Inside the sheet-steel base of a benchtop oven, two of these carry the heavy chamber to the feet, one along each side. Measured from the base's front face and its centreline, the feet's M8 studs come up at 25 and 578 mm, 200 mm out. Two trestles stand on the part; their M4 screws come up through it at 107 and 357 mm, 180 mm out, and each trestle reaches 195 mm out. Each trestle puts 150 N on each side. The base is 603 mm deep, its side wall is 225.8 mm from the centreline, and its 1.2 mm floor can't carry this load. The air is dry and warm. We need 800 a year, and would like one part for both sides.

The load hangs between two feet 553 mm apart, so this is a small beam. The largest moment is about 25,000 N·mm, under the rear trestle. A flat strip 50 × 2 mm would see some 750 MPa. Folding up one edge to 25 mm brings that down to about 71 MPa, so the part is an angle of 50 × 25 × 2 mm, 595 mm long.

The upright edge stands 218 mm out, clear of the trestles' ends and the M8 nuts. The foot holes are 9 mm and the screw holes 5 mm. The screw holes are repeated as seen from the other end, four in all, so the same part turned round serves the other side.

It is laser-cut from galvanised DX51D and folded once. The zinc protects it out of sight, with no coating step.

The part in FreeCAD (millimetres):

```python
"""Runner. x = 0 is the base's front face, and depths behind it are negative; y = 0 is the base's centreline, z = 0 the top of its floor."""

from math import sqrt

import FreeCAD as App
import Part
from FreeCAD import Vector

DEPTH = 603
CLEAR_4 = 5
FOOT_STUD = 8
FOOT_Y = 200
FEET = [(x, s * FOOT_Y) for x in (-25, 25 - DEPTH) for s in (-1, 1)]
RIB_X = (-125, -250, -375)
SUPPORT_T, SUPPORT_FOOT, SUPPORT_X = 2, 30, RIB_X[::2]
SUPPORT_HALF = 195
SUPPORT_SCREWS = [(SUPPORT_FOOT * 0.6, s * (SUPPORT_HALF - 15)) for s in (-1, 1)]
FLOOR_SCREWS = [(x + u, y) for x in SUPPORT_X for u, y in SUPPORT_SCREWS]
RUNNER_W, RUNNER_H, RUNNER_END, RUNNER_Y = 50, 25, 4, 218


def angle(t, inner, outer, height, start, end):
    """Angle of sheet along x, with its upright at the outer side; the inside radius is t."""
    def at(y, z):
        return Vector(start, y, z)

    y, z = outer - 2 * t, 2 * t  # centre of the bend
    k = 1 / sqrt(2)
    section = Part.Wire([
        Part.LineSegment(at(inner, 0), at(y, 0)).toShape(),
        Part.Arc(at(y, 0), at(y + 2 * t * k, z - 2 * t * k), at(outer, z)).toShape(),
        Part.LineSegment(at(outer, z), at(outer, height)).toShape(),
        Part.LineSegment(at(outer, height), at(outer - t, height)).toShape(),
        Part.LineSegment(at(outer - t, height), at(outer - t, z)).toShape(),
        Part.Arc(at(outer - t, z), at(y + t * k, z - t * k), at(y, t)).toShape(),
        Part.LineSegment(at(y, t), at(inner, t)).toShape(),
        Part.LineSegment(at(inner, t), at(inner, 0)).toShape(),
    ])
    return Part.Face(section).extrude(Vector(end - start, 0, 0))


def pierce(shape, points, d, depth):
    """Round holes that go up from z = 0."""
    return shape.cut([Part.makeCylinder(d / 2, depth, Vector(x, y, 0)) for x, y in points])


# An angle on the base's floor that takes the chamber's weight to two feet
inner = RUNNER_Y - RUNNER_W
runner = angle(SUPPORT_T, inner, RUNNER_Y, RUNNER_H, RUNNER_END - DEPTH, -RUNNER_END)
runner = pierce(runner, FEET, FOOT_STUD + 1, SUPPORT_T)
runner = pierce(runner, FLOOR_SCREWS + [(-DEPTH - x, y) for x, y in FLOOR_SCREWS], CLEAR_4, SUPPORT_T)  # for either hand

result = runner
Part.show(result)
```
